Five nylon air tubes, 6 mm in diameter, run downward past a horizontal steel arm and must be held there with cable ties so that they neither sag nor chafe. The arm is a 30 mm square tube; take its centreline as datum, with y measured across it. The tubes come down in three lanes beside its top: two at y = -153, one at -37 and two at 43. Assume a tug of 20 N on any lane when somebody works on the tubes. Indoors, in a cabinet that stands still; 150 a year.

A flat strip stood on edge across the arm reaches all three lanes with one weld, where single brackets would need three.

The strip is S235, 220 x 24 x 3 mm, and ends 12 mm beyond the outer lanes. Each lane has two upright slots, 3 x 7 mm and 9 mm apart, so that a tie passes through, round the tubes and back. All slots are clear of the arm's 30 mm width and its weld.

The farthest lane governs. A 20 N tug there bends the strip across its thickness, and the most stressed section is at the farther slot of the next lane, 120.5 mm away: 20 x 120.5 / 25.5 = 95 MPa, well under the steel's yield.

Laser cutting makes outline, 4 mm corners and slots in one pass. The strip is then tumbled, because a sharp cut edge would wear through nylon tubes and ties.

The part in OpenSCAD (millimetres):

```openscad
// Tube rail. Stands across the lower arm, and holds the five pilot tubes that go down.
// Drawn lying flat: x is the brief's y, from the arm's centreline, and y is up, from the strip's mid-height.

$fn = 96;

RUNG_MID = -365;  // the arm's centreline, measured like the lanes below from the middle of the machine
TIE_SLOT = [3, 7];  // a pair of slots for each cable tie
TIE_SLOT_PITCH = 9;
TUBE_RAIL_H = 24;
TUBE_RAIL_T = 3;
TUBE_RAIL_END = 12;
TUBE_RAIL_R = 4;
// where the pilot tubes cross the rail on their way down
TUBE_LANES = [
    -518,  // feed
    -402,  // lower equaliser
    -322   // exhaust
];

lanes = [for (y = TUBE_LANES) y - RUNG_MID];

module rounded_rectangle(w, h, r) {
    offset(r = r)
        square([w - 2 * r, h - 2 * r], center = true);
}

// Upright slot, w wide and h long overall.
module slot(w, h) {
    hull()
        for (s = [-1, 1])
            translate([0, s * (h - w) / 2])
                circle(d = w);
}

// For ties round what runs along y.
module tie_slots() {
    for (s = [-1, 1])
        translate([s * TIE_SLOT_PITCH / 2, 0])
            slot(TIE_SLOT[0], TIE_SLOT[1]);
}

linear_extrude(height = TUBE_RAIL_T)
    difference() {
        translate([(max(lanes) + min(lanes)) / 2, 0])
            rounded_rectangle(max(lanes) - min(lanes) + 2 * TUBE_RAIL_END, TUBE_RAIL_H, TUBE_RAIL_R);
        for (x = lanes)
            translate([x, 0])
                tie_slots();
    }
```
